We need a compound gear for the third step of a toy's reduction train, 200,000 a year. It turns freely on a fixed 2 mm steel axle at about 260 rpm, both ways, greased and indoors.

Measure along the axle from the case's seam. Bosses limit the gear at -2.6 and 8.8 mm. It is driven by a 12-tooth nylon pinion, 12 mm away, whose teeth run from 1.2 to 8.6. It drives a 44-tooth nylon wheel, 14 mm away, whose teeth run from 2.1 to 5.1 and whose tips reach 11.4 mm from its own axis.

All teeth are module 0.5, 20 degrees. The ratios are 3 to 1 in and 3.67 to 1 out. When a child holds the toy still, the 44-tooth wheel carries 130 mN m.

The ratios and centre distances give 36 teeth in and 12 out. Stall puts 130 / 11 = 12 N on the small teeth. Over the 3 mm of shared face that is 12 / (3 x 0.5 x 0.3) = 27 MPa, which acetal stands. Acetal also runs well against the nylon on both sides.

The 36-tooth wheel can't lie in the plane of its 44-tooth neighbour, because their tips would overlap. It sits at 5.8 to 8.2, 0.7 mm clear. The 12 teeth fill 1.6 to 5.8 and overhang the driven wheel at both ends, so end float never shortens the contact.

The small teeth are shifted outwards to thicken their roots, and the large ones inwards to match. A 4.2 mm hub runs from -2.4 to 8.6 and leaves 0.2 mm at each boss. The bore is cored from both ends and is narrowest, 2.1 mm, in the middle, so two short pins release easily.

The part in CadQuery (millimetres):

```python
"""Third gear."""

import math
import cadquery as cq

FINE_DRAFT = 0.6
MODULE, BACKLASH, SHIFT = 0.5, 0.08, 0.3
SMALL_TEETH = 12
THIRD_TEETH = 36
AXLE_BORE = 2.1
GEAR_HUB = 4.2
GEAR_SPANS = {"crown": (-5.6, 3), "second": (-2.4, 8.6), "third": (-2.4, 8.6)}


def polar(radius, angle):
    return radius * math.cos(math.radians(angle)), radius * math.sin(math.radians(angle))


def slope(angle):
    return math.tan(math.radians(angle))


def spur(teeth, start, end):
    """An involute wheel with a tooth on +X; pinions are shifted out and wheels in."""
    small, pitch, angle = teeth <= SMALL_TEETH, MODULE * teeth / 2, math.radians(20)
    shift = SHIFT if small else -SHIFT
    base, root, tip = pitch * math.cos(angle), pitch + MODULE * (shift - 1.25), pitch + MODULE * (shift + (0.85 if small else 1.1))
    involute = lambda a: math.tan(a) - a
    half = lambda r: math.degrees((math.pi / 2 + 2 * shift * math.tan(angle) - BACKLASH / 2 / MODULE) / teeth + involute(angle) - involute(math.acos(min(base / r, 1))))
    middle, step = (base + tip) / 2, 360 / teeth
    wheel = cq.Workplane("XY", origin=(0, 0, start)).moveTo(*polar(root, -half(root)))
    for k in range(teeth):
        at = lambda r, side: polar(r, k * step + side * half(r))
        wheel = (
            wheel.lineTo(*at(base, -1))
            .threePointArc(at(middle, -1), at(tip, -1))
            .lineTo(*at(tip, 1))
            .threePointArc(at(middle, 1), at(base, 1))
            .lineTo(*at(root, 1))
            .lineTo(*polar(root, (k + 1) * step - half(root)))
        )
    return wheel.close().extrude(end - start)


def axle_bore(start, end):
    """Cored from both ends, so that it is narrowest in the middle."""
    mouth = AXLE_BORE / 2 + (end - start) / 2 * slope(FINE_DRAFT)
    return (
        cq.Workplane("XZ")
        .polyline([(0, start), (mouth, start), (AXLE_BORE / 2, (start + end) / 2), (mouth, end), (0, end)])
        .close()
        .revolve(360, (0, 0, 0), (0, 1, 0))
    )


start, end = GEAR_SPANS["third"]
hub = cq.Workplane("XY", origin=(0, 0, start)).circle(GEAR_HUB / 2).extrude(end - start)

result = (
    spur(THIRD_TEETH, 5.8, 8.2)
    .union(spur(SMALL_TEETH, 1.6, 5.8))
    .union(hub)
    .cut(axle_bore(start, end))
)
```
